- Fixed upper part of a sprung caster leg on a mobile robot. Two a year, used outdoors.
- Datum: the axis of a rubber spring element, 27 mm square and 40 mm long, to be held without slip or play. Links are screwed to its core's ends, 22.5 mm either side of the middle.
- Above: a flat plate 41 mm over the datum, with four M6 screws 13 mm either side of the middle, 3 mm ahead and 24 mm behind. They reach 10.5 mm into the bracket.
- Below: an 8 mm pin 50 mm under the datum, in two flanged bushes, 10 mm outside and 12 long, their flanges 42 mm apart.
- Rubber buffers on M6 screws on both sides, 20 mm ahead and 29 mm below.
- The moving leg comes within 33 mm ahead of the datum.
- Loads: 207 N upward in a bump, about 190 N forward pull on the element, 7.6 Nm of twist.

Two pivots, four screws and two stops have to keep their places to each other, so I mill them in one block of 6061, 42 mm wide to suit the bushes' flanges.

The element slides in from the side, into a square opening with 0.4 mm of play. An M8 set screw from above then presses the housing onto its floor and takes out that play. It is turned gently, to 3 Nm, so as not to dent the housing.

The links pull the element forward, so a lip stands in front of the housing's lower 8 mm and takes the pull directly. Above the lip the front is open. The nose ends 29 mm ahead of the datum, 4 mm short of the moving leg.

Below, the block narrows to the pin, with 9 mm of metal under the bush bore. The bush bore runs through in one pass, which keeps both bushes in line. All M6 threads are 13 mm deep.

The part in CadQuery (millimetres):

```python
"""Leg bracket. x runs rearward, y up and z across. The rubber element slides in from the side; the lip takes the upper links' pull."""

import cadquery as cq

PITCH = {3: 0.5, 4: 0.7, 5: 0.8, 6: 1.0, 8: 1.25, 12: 1.75}
TAP_DRILL = {3: 2.5, 4: 3.3, 5: 4.2, 6: 5.0, 8: 6.8}
LEAD_IN = 0.5
M6_TAP = 13
PROFILE = 40
DECK_TOP = 390
DECK_FRONT = -310
DECK_UNDER = DECK_TOP - PROFILE
SMALL_ELEMENT = (27, 40, 15, 10, 5)
HOUSING_PLAY = 0.4
ELEMENT_R = 3
LEG_BUSH = (8, 10, 12, 15)
LEG_Y = -278
LEG_Z = 297
LINK_GAP = 50
LEG_W = 42
LEG_PLATE_T = 12
LEG_PLATE_Y = (DECK_FRONT - LEG_Y, 33)
BRACKET_TOP, BRACKET_JAW, BRACKET_NOSE, BRACKET_LIP = DECK_UNDER - LEG_PLATE_T - LEG_Z, -10.5, -29, -5.5
BRACKET = [(LEG_PLATE_Y[1], BRACKET_TOP), (BRACKET_NOSE, BRACKET_TOP), (BRACKET_NOSE, -36), (-12, -64), (14, -64), (LEG_PLATE_Y[1], -30)]
BRACKET_SCREWS = [(x, y) for x in (-13, 13) for y in (-3, 24)]
LEG_STOP = (-20, -29)  # the links meet the buffer within the rubber element's rated twist


def tap_drill_depth(d, depth):
    return depth + 3 * PITCH[d]


def tapped(body, workplane, points, d, depth):
    """A blind thread at each point of the workplane."""
    return (
        body.copyWorkplane(workplane)
        .pushPoints(points)
        .hole(d, depth)
        .pushPoints(points)
        .hole(TAP_DRILL[d], tap_drill_depth(d, depth))
    )


def element_seat():
    size = SMALL_ELEMENT[0] + HOUSING_PLAY
    return (
        cq.Workplane("XY")
        .box(size, size, LEG_W)
        .edges("|Z")
        .fillet(ELEMENT_R - 0.2)
        .translate((HOUSING_PLAY / 2, HOUSING_PLAY / 2, 0))
    )


bracket = (
    cq.Workplane("XY")
    .polyline(BRACKET)
    .close()
    .extrude(LEG_W / 2, both=True)
    .edges("|Z")
    .filter(lambda e: e.Center().y < 0)
    .fillet(10)
)

# bush bore with a lead-in at each end
bracket = (
    bracket.copyWorkplane(cq.Workplane("XY", origin=(0, 0, LEG_W / 2)))
    .pushPoints([(0, -LINK_GAP)])
    .hole(LEG_BUSH[1])
    .edges(cq.selectors.RadiusNthSelector(0))
    .chamfer(LEAD_IN)
)

# element seat, open towards the nose above the lip
jaw = cq.Workplane("XY", origin=(BRACKET_NOSE, BRACKET_LIP, -LEG_W / 2)).box(
    BRACKET_JAW - BRACKET_NOSE, BRACKET_TOP - BRACKET_LIP, LEG_W, centered=False
)
bracket = bracket.cut(element_seat()).cut(jaw)

for side in (-1, 1):
    cheek = cq.Workplane(cq.Plane((*LEG_STOP, side * LEG_W / 2), (1, 0, 0), (0, 0, side)))
    bracket = tapped(bracket, cheek, [(0, 0)], 6, M6_TAP)

top = cq.Workplane("ZX", origin=(0, BRACKET_TOP, 0))
bracket = tapped(bracket, top, BRACKET_SCREWS, 6, M6_TAP)
bracket = bracket.copyWorkplane(top).pushPoints([(0, 0)]).hole(8, BRACKET_TOP)

result = bracket
```
